Each upper arm of a delta robot is a carbon tube. At its outer end, this part holds two ball studs that drive a pair of rods. Datum: x outward along the tube's axis, z up, x = 0 above the line through the balls.

- Tube 76 mm outside, ending at x = 11. A threaded ring inside it takes M6 screws at x = -17, from above and both sides; a 6 mm pin hole lies at x = 1 on the -y side
- Ball centres at y = ±71, z = -49, studs along y
- Each stud's collar seats 31 mm inward of its ball's centre; behind it come a 12 mm pilot, 23 mm long, and 16 mm of M10
- Up to 1,900 N on each ball, either way, along the rods
- Below the balls' line, stay within 26 mm of it: a spring unit sweeps round it, and comes that near when the rods tilt 41° sideways
- The studs must not work loose
- Splashes; 600 a year

The tube's end is twisted most when the balls are pushed opposite ways: 1,900 N on each, 142 mm apart, makes 270 N m. A glued socket 44 mm deep spreads this to about 0.7 MPa, with a 0.1 mm gap for the glue. Three countersunk screws and a pin hole back up the bond and fix the angle.

The studs set the width. Each reaches 39 mm in, so a block 80 mm wide holds both with 2 mm between their ends, and its side faces are the collars' seats. Each seat is a 12 mm bore with M10 behind it. An M5 thread from the front face meets each pilot, so a set screw can lock the stud.

Round the tube, an 84 mm collar leaves a wall of nearly 4 mm. Below it a foot goes down to z = -63, 14 mm under the studs' axis, and tapers back into the collar to save moving mass. It is milled from 6061; the stud seats and pin hole are cut in one jig, which keeps the balls' line true to the tube.

The part in FreeCAD (millimetres):

```python
"""Elbow block. x along the arm from the balls' axis, z up from the tube's axis."""

import math

import FreeCAD as App
import Part
from FreeCAD import Vector

ARM_LENGTH = 565
BALL_DROP = 49
CLEAR = {3: 3.4, 4: 4.5, 5: 5.5, 6: 6.6, 8: 9, 10: 11, 12: 13.5}
LEAD_IN = 0.5
COLLAR_D = 84
TUBE_PIN_X = (116, 566)
TUBE_PIN_D = 6
TUBE_PIN_LENGTH = 12
ARM_TUBE_D = 76
BOND = 0.1
ELBOW_START, ELBOW_END, ELBOW_SCREW_X, ELBOW_SINK = 532, 582, 548, 13.5
ELBOW_FLOOR = 576
BLOCK_HALF, FOOT_BELOW, FOOT_BEHIND, FOOT_CHAMFER, FOOT_BLEND = 40, 14, 14, 3, 10
LOCK_AT = 21
STUD_PILOT_D = 12
STUD_PILOT = 23
SIDES = (1, -1)
ELBOW_SCREW_WAYS = (90, 0, -90)


def hole(d, depth, at, way):
    """From a point on the face, along way into the part."""
    return [Part.makeCylinder(d / 2, depth, at, way)]


def seat(d, depth, at, way, lead=LEAD_IN):
    """A bore that something fits, with its lead-in."""
    return hole(d, depth, at, way) + [Part.makeCone(d / 2 + lead, d / 2, lead, at, way)]


def elbow_screw_places(x, radius):
    """Points on the collar, each with its way in to the axis."""
    places = []
    for way in ELBOW_SCREW_WAYS:
        out = App.Rotation(Vector(1, 0, 0), way).multVec(Vector(0, 0, 1))
        places.append((Vector(x, 0, 0) + out * radius, out * -1))
    return places


def stud_seats(face, z):
    """Seats for two ball studs along y, and their locking screws from a face ahead of them."""
    tools = []
    for s in SIDES:
        way = Vector(0, -s, 0)
        tools += seat(STUD_PILOT_D, STUD_PILOT + 1, Vector(0, s * BLOCK_HALF, z), way)
        floor = Vector(0, s * (BLOCK_HALF - STUD_PILOT - 1), z)
        tools.append(Part.makeCone(STUD_PILOT_D / 2, 0, 0.3 * STUD_PILOT_D, floor, way))
    tools += hole(10, 2 * BLOCK_HALF, Vector(0, -BLOCK_HALF, z), Vector(0, 1, 0))
    for s in SIDES:
        tools += hole(5, face, Vector(face, s * LOCK_AT, z), Vector(-1, 0, 0))
    return tools


def elbow_plan(x):
    """The collar's circle, blended into the sides of the foot."""
    radius = COLLAR_D / 2
    bottom = -BALL_DROP - FOOT_BELOW
    blend_y = BLOCK_HALF + FOOT_BLEND
    blend_z = -math.sqrt((radius + FOOT_BLEND) ** 2 - blend_y ** 2)
    on_circle = radius / (radius + FOOT_BLEND)
    half = math.atan2(-blend_z, blend_y) / 2
    mid_y = blend_y - FOOT_BLEND * math.cos(half)
    mid_z = blend_z + FOOT_BLEND * math.sin(half)

    def collar_end(s):
        return Vector(x, s * blend_y * on_circle, blend_z * on_circle)

    def side_top(s):
        return Vector(x, s * BLOCK_HALF, blend_z)

    edges = [Part.Arc(collar_end(1), Vector(x, 0, radius), collar_end(-1)).toShape()]
    edges.append(Part.Arc(collar_end(-1), Vector(x, -mid_y, mid_z), side_top(-1)).toShape())
    points = [
        side_top(-1),
        Vector(x, -BLOCK_HALF, bottom + FOOT_CHAMFER),
        Vector(x, -BLOCK_HALF + FOOT_CHAMFER, bottom),
        Vector(x, BLOCK_HALF - FOOT_CHAMFER, bottom),
        Vector(x, BLOCK_HALF, bottom + FOOT_CHAMFER),
        side_top(1),
    ]
    edges += [Part.LineSegment(a, b).toShape() for a, b in zip(points, points[1:])]
    edges.append(Part.Arc(side_top(1), Vector(x, mid_y, mid_z), collar_end(1)).toShape())
    return Part.Face(Part.Wire(edges))


start, end = ELBOW_START - ARM_LENGTH, ELBOW_END - ARM_LENGTH
cone = COLLAR_D / 2 - FOOT_BEHIND - start
block = elbow_plan(start).extrude(Vector(end - start, 0, 0))

# The foot tapers back into the collar.
taper = Part.Face(Part.makePolygon([
    Vector(start, COLLAR_D / 2, 0),
    Vector(-FOOT_BEHIND, cone, 0),
    Vector(-FOOT_BEHIND, COLLAR_D, 0),
    Vector(start, COLLAR_D, 0),
    Vector(start, COLLAR_D / 2, 0),
]))
block = block.cut(taper.revolve(Vector(0, 0, 0), Vector(1, 0, 0), 360))

foot_z = -BALL_DROP - FOOT_BELOW
front_edge = [
    e for e in block.Edges
    if all(abs(v.X - end) < 0.01 and abs(v.Z - foot_z) < 0.01 for v in e.Vertexes)
]
block = block.makeChamfer(FOOT_CHAMFER, front_edge)

tools = seat(ARM_TUBE_D + 2 * BOND, ELBOW_FLOOR - ELBOW_START, Vector(start, 0, 0), Vector(1, 0, 0), 1)
for at, way in elbow_screw_places(ELBOW_SCREW_X - ARM_LENGTH, COLLAR_D / 2):
    tools += hole(CLEAR[6], 8, at, way)
    tools.append(Part.makeCone(ELBOW_SINK / 2, 0, ELBOW_SINK / 2, at, way))
tools += seat(TUBE_PIN_D, TUBE_PIN_LENGTH, Vector(TUBE_PIN_X[1] - ARM_LENGTH, -COLLAR_D / 2, 0), Vector(0, 1, 0))
tools += stud_seats(end, -BALL_DROP)
for tool in tools:
    block = block.cut(tool)

result = block.removeSplitter()
Part.show(result)
```
